- Holds the end of a lifting chain on a moving mast stage.
- Datum: rear face of the stage's cross tie, which is 150 mm high; distances run rearward.
- The chain hangs 25 mm behind that face. Its anchor has an M20 stud with a nut above and below, 30 mm across flats.
- The chain pulls upward with 21 kN in service. It breaks at 195 kN, and the lug should not yield before it.
- A cross tie of the next stage passes 60 mm behind the face.
- The stud is 200 mm long, for adjustment.
- 300 pieces a year; dry hall.

The breaking load sizes this piece, not the daily 21 kN. At 195 kN and 25 mm from the weld the moment is 4.9 kN m. A block 80 mm wide and 50 mm high has a section modulus of 33 cm³, so it sees about 146 MPa, well below the yield of S355. In service it sees 16 MPa.

It is flame cut from 50 mm plate, with a 22 mm hole for the stud. The lug sticks out 43 mm, which leaves 17 mm to the passing cross tie. The hole's centre is far enough from the weld face for the nut, whose corners reach 17 mm. The two free corners are rounded to 10 mm. One flat edge goes against the tie and is welded all round; nothing needs milling.

The weld is weaker than the block, so its size matters. The nuts' corners leave 7.7 mm for it above and below the lug, so the fillets there have 7 mm legs (5 mm throat); those down the two sides have 12 mm legs (8.5 mm throat). Together they have a section modulus of 27 cm³ and an area of 16.5 cm². At 195 kN that gives 180 MPa from bending and 118 MPa from shear, 215 MPa in all, against the 240 MPa that a fillet weld on S355 this thick may carry. With 7 mm fillets above and below alone it would be about 345 MPa, which is too much.

The part in build123d (millimetres):

```python
"""Stage lug."""

import functools
from build123d import *

CLEAR = {3: 3.4, 4: 4.5, 5: 5.5, 6: 6.6, 8: 9, 10: 11, 12: 13.5, 16: 17.5, 20: 22, 24: 25}
S355 = "structural steel S355"
GREY = "#737476 paint"
LUG_SIZE = 50


def register(function, name, entry):
    piece = functools.cache(function)
    piece.name, piece.entry = name or function.__name__[5:].replace("_", " ").capitalize(), entry
    return piece


def made(material, finish, **more):
    return lambda function: register(function, None, {"folder": function.__name__[5:], "material": material, "finish": finish, **more})


def outline(points, plane=Plane.XY):
    """A polygon; a third number rounds that corner."""
    with BuildSketch(plane) as sketch:
        with BuildLine():
            Polyline([p[:2] for p in points], close=True)
        make_face()
        for x, y, radius in [p for p in points if len(p) > 2]:
            fillet(sketch.vertices().sort_by_distance((x, y, 0))[0], radius)
    return Sketch([f if f.normal_at().dot(plane.z_dir) > 0 else -f for f in sketch.sketch.faces()])


def holes(places, d, depth=5000):
    """Through holes; depth limits them to the near wall."""
    with Locations(*places):
        Hole(d / 2, depth)


def chain_lug(reach, width):
    """A lug welded on along x = 0, with the hole for a chain anchor that far out."""
    with BuildPart() as part:
        extrude(outline([(0, -width / 2), (reach + 18, -width / 2, 10), (reach + 18, width / 2, 10), (0, width / 2)]), -LUG_SIZE)
        holes([(reach, 0)], CLEAR[20])
    return part.part


@made(S355, GREY)
def make_stage_lug():
    return chain_lug(25, 80)


result = make_stage_lug()
```
